- Carries a pinch roller that presses tape backing against a driven roller with a 3 mm rubber cover.
- Datum: pivot axis at the mounting plate; x to the roller's axis, y away from the driven roller.
- Pivot: fixed 8 mm shoulder, 12 long, with a 1.6 mm washer at its foot.
- Roller: on a separate spindle at x = 44, 10.5 mm across at its foot and tapped M4 there. The band that presses starts 14.6 mm above the plate and is 31 mm wide.
- Spring: 7.6 mm outside, acts along −y at x = 32, 6.6 mm above the plate.
- Opening stop: 5 mm pin at x = 18, y = 12; at least 4 degrees of swing for threading.
- Force at the roller: 68 N.
- A reel turns 17 mm above the plate.
- 40 needed yearly.

Pivot, spring and roller lie in one line, so the lever is a straight bar with round ends, 16 wide and 10 thick, milled from 6061. On its washer it ends 11.6 mm above the plate, clear of the reel, with 0.4 mm of play under the shoulder's head.

The spring has to push 68 × 44 / 32 = 94 N. It sits in a round pocket, 8 mm across and 3 deep, which keeps its foot in place. Bending there is 68 × 12 = 816 N mm, about 3 MPa on the remaining 13 mm.

The spindle stands on top, held by an M4 screw whose head is sunk 4.5 mm from below. The edge at 8 mm leaves 1.5 mm to the stop pin, which gives 4.7 degrees.

The weak side is the short pivot: 0.05 mm of play over 10 mm lets the roller lean by 0.16 mm across its 31 mm band. The rubber takes that up.

The part in CadQuery (millimetres):

```python
"""Nip lever. About its pivot; z = 0 is the lever's underside, 1.6 above the mounting plate."""

import cadquery as cq

CLEARANCE = {3: 3.4, 4: 4.5, 5: 5.5, 6: 6.6, 8: 9}
COUNTERBORE = {3: 6.5, 4: 8, 5: 9.5, 6: 11, 8: 14}
LEVER_L = 44
LEVER_W = 16
LEVER_T = 10
SPRING_ARM = 32
SPRING_SEAT = 3
SPRING_SEAT_D = 8

result = (
    cq.Workplane("XY")
    .center(LEVER_L / 2, 0)
    .slot2D(LEVER_L + LEVER_W, LEVER_W)
    .extrude(LEVER_T)
    .faces("<Z")
    .workplane(origin=(0, 0, 0))
    .hole(8)
    .faces("<Z")
    .workplane(origin=(LEVER_L, 0, 0))
    .cboreHole(CLEARANCE[4], COUNTERBORE[4], 4.5)
    .faces(">Y")
    .workplane(origin=(SPRING_ARM, LEVER_W / 2, LEVER_T / 2))
    .hole(SPRING_SEAT_D, SPRING_SEAT)
)
```
